- One of three sliding jaws that grip round shanks of 1.5 to 13 mm in a drill chuck. The others stand at 120° and 240° and meet it when closed.
- Datum: chuck axis, nose face z = 0, rear positive; sizes are for the closed position.
- Bore: 7.5 mm, its axis 2.8 mm off centre at z = 0 and leaning outward 15° toward the rear.
- Nut thread, z 26.8 to 36: conical, right-hand, lead 2 mm, pitch radius 4.5 mm + z·tan 15°. Grooves are 0.8 mm wide at the root, 0.75 mm outside the pitch cone; crests lie 0.4 mm inside it; flanks 6°. Ridge centres in this jaw's plane: z = 28.2, 30.2 and so on.
- Travel: 22 mm rearward, ending at a stop. The tail must then stay before z = 56.5 and within 20.1 mm radius.
- Tip: at most 20 mm ahead of the nose.
- Loads: 2.4 kN on the grip, 1 kN from the nut.
- 100,000 a year.

Hard drill shanks rub on the grip and the nut works on the back, so the jaw is 100Cr6 rod, milled, hardened and ground to 7.45 mm.

The land lies 0.7 mm from the chuck axis, which closes on 1.4 mm. It is 2.4 mm wide and up to 16.5 mm long, between two facets at 120° that meet the neighbouring jaws.

The thread is nearly square, for a disc cutter. Four ridges, 0.9 mm thick and about 7 mm wide, share 1 kN: roughly 40 MPa in shear. The nut meets narrow and wide parts of this cone in turn. The thread is therefore cut about an axis 3 mm beyond the chuck's, half the 5.9 mm radial travel, which splits the curvature error between open and closed.

A shoulder at z = 4.8 reaches the nut after 22 mm and is the opening stop; its corner is rounded 0.4 mm. The tail ends at z = 34, which leaves 0.5 mm when open.

CAD program (build123d, mm):

```python
"""Jaw A, for the bore at 0 degrees, on +X."""

from math import cos, radians, tan
from build123d import *

NOSE_D = 30
BODY_L = 60
JAW_PLACES, JAW_TIP_Z, JAW_TIP_D, LAND_R, FACET_ANGLE = (0, 120, 240), -10, 6.5, 0.7, 120
JAW_ANGLE = 15
JAW_OFFSET = 2.8
JAW_D = 7.45
TAIL_Z, SPREAD = 34, 3  # the jaws are turned and threaded as a set, each that much further from the axis
RELIEF_L, RELIEF_ROUND = 1.2, 0.4  # where the thread ends at the stop shoulder
LEAD, TURNS, THREAD_R = 2, 11, 4.5  # turns from closed to open; pitch radius at z = 0
ADDENDUM, DEDENDUM = 0.4, 0.75
JAW_GROOVE_W = 1.1
FLANK_ANGLE = 6
NUT_THREAD_Z = 26.8
SLOPE, FLARE = tan(radians(JAW_ANGLE)), tan(radians(FLANK_ANGLE))
PITCH = LEAD / cos(radians(JAW_ANGLE))  # along a jaw
JAW_PLANE = Plane(Pos(X=JAW_OFFSET) * Rot(Y=JAW_ANGLE))
JAW_TURNS = range(TURNS + 4)
SHOULDER_Z = NUT_THREAD_Z - TURNS * LEAD


def cone(z, height):
    """The point (r, z) at a height above the thread's pitch cone."""
    return THREAD_R + z * SLOPE + height, z


def first_groove(place):
    """The middle of the first groove of the jaw at that angle: a third of a lead further back from jaw to jaw."""
    return SHOULDER_Z + LEAD * (0.7 + place / 360)


def coil(r, z, width, side):
    """One turn of conical thread groove whose root starts on -X at (r, z); it opens outward (side 1) or inward (-1)."""
    root, mouth = width / 2, width / 2 + LEAD * FLARE
    with BuildPart() as groove:
        with BuildLine():
            Helix(PITCH, LEAD, r, center=(0, 0, z), cone_angle=JAW_ANGLE)
        with BuildSketch(Plane.XZ):
            Polygon((r, z - root), (r, z + root), (r + side * LEAD, z + mouth), (r + side * LEAD, z - mouth), align=None)
        sweep(is_frenet=True)
    return groove.part.rotate(Axis.Z, 180)


def jaw_back():
    """Points (r, z) about the axis of the spread set: thread crests, relief and stop shoulder."""
    return [cone(z, SPREAD + height) for z, height in (
        (TAIL_Z, ADDENDUM), (SHOULDER_Z + 2 * RELIEF_L, ADDENDUM), (SHOULDER_Z + RELIEF_L, -DEDENDUM),
        (SHOULDER_Z, -DEDENDUM), (SHOULDER_Z, JAW_D / 2))]


place = JAW_PLACES[0]

with BuildPart() as jaw:
    with BuildSketch(JAW_PLANE):
        Circle(JAW_D / 2)
    extrude(amount=BODY_L, both=True)
    # Gripping land between two facets
    spread = tan(radians(FACET_ANGLE / 2))
    with BuildSketch():
        Polygon((LAND_R, LAND_R * spread), (LAND_R, -LAND_R * spread),
                (NOSE_D, -NOSE_D * spread), (NOSE_D, NOSE_D * spread), align=None)
    extrude(amount=BODY_L, both=True, mode=Mode.INTERSECT)
    # Tail, crests, the shoulder that meets the nut when the chuck is fully open, and the chamfered tip
    tip = SPREAD + JAW_TIP_D / 2
    with BuildSketch(Pos(X=-SPREAD) * Plane.XZ.location) as outline:
        Polygon((0, TAIL_Z), *jaw_back(), (tip + JAW_D / 2, JAW_TIP_Z + JAW_D / 2), (tip, JAW_TIP_Z), (0, JAW_TIP_Z), align=None)
        fillet(outline.vertices().sort_by_distance(jaw_back()[-2])[0], RELIEF_ROUND)
    revolve(axis=Axis((-SPREAD, 0, 0), (0, 0, 1)), mode=Mode.INTERSECT)
    # Thread segments
    for turn in JAW_TURNS:
        with Locations((-SPREAD, 0)):
            add(coil(*cone(first_groove(place) + (turn - 0.5) * LEAD, SPREAD - DEDENDUM), JAW_GROOVE_W, 1), mode=Mode.SUBTRACT)

result = jaw.part
```
